One small pin does two jobs in a prosthetic finger's base: it stops a toothed wheel from turning, and it anchors two pulling cords.

Measure across the finger from its middle. The wheel is 5 mm wide and sits in a 5.1 mm slot of the base. Both have a 2 mm hole, 4.9 mm from the knuckle's axis, and the pin is bonded into both with retaining compound. Outside the slot the base is solid to 3.7 mm each side. The cords, 0.6 mm thick with spliced eyes, run 4.15 mm each side of the middle and must not slip off or wander. The thumb uses the pin without cords.

A stalled motor puts 0.98 N m on the wheel, and in a pinch each cord pulls with about 50 N. The finger works in grease, under a glove that may let in some damp. Plan for 125 a year.

The wheel pushes on the pin with 0.98 N m / 4.9 mm = 200 N, shared by two shear planes. At 1.98 mm diameter that is 100 / 3.08 = 32 MPa. Stainless steel 303 carries this, resists damp and turns cleanly, so the pin comes off the lathe complete.

Each cord's eye lies in a groove, 0.8 mm wide and centred 4.15 mm from the middle, which keeps it in line. The groove's diameter is 1.4 mm. The cord pulls 0.45 mm outside the base, so the bending there is 50 x 0.45 / (π x 1.4³ / 32) = 84 MPa.

The pin is 10.2 mm long, which leaves a 0.55 mm head beyond each groove to hold the eye on. The heads keep the full 1.98 mm, so the pin still slides through the 2 mm holes from either side. The retaining compound, applied to clean metal before the grease goes in, fills the 0.02 mm of play and keeps the pin from sliding out again. Both ends are alike and chamfered, and it cannot go in the wrong way round.

The model, in CadQuery:

```python
"""Sector pin."""

import cadquery as cq

SLIP = 0.02
SECTOR_PIN_D = 2
SECTOR_PIN_L = 10.2
SECTOR_PIN_WAIST = 1.4
BASE_W = 9.2
TENDON_ROOM = 0.9


def closed(profile):
    return [(0, profile[0][1]), *profile, (0, profile[-1][1])]


BASE_CORD_Y = (BASE_W - TENDON_ROOM) / 2


def sector_pin_profile():
    """Radius and height; a tendon's eye lies in the groove near each end."""
    r, waist, end = (SECTOR_PIN_D - SLIP) / 2, SECTOR_PIN_WAIST / 2, SECTOR_PIN_L / 2
    half = [(r, BASE_CORD_Y - 0.4), (waist, BASE_CORD_Y - 0.4), (waist, BASE_CORD_Y + 0.4), (r, BASE_CORD_Y + 0.4), (r, end - 0.2), (r - 0.2, end)]
    return [*((x, -z) for x, z in half[::-1]), *half]


result = (
    cq.Workplane("XZ")
    .polyline(closed(sector_pin_profile()))
    .close()
    .revolve(360, (0, 0, 0), (0, 1, 0))
)
```
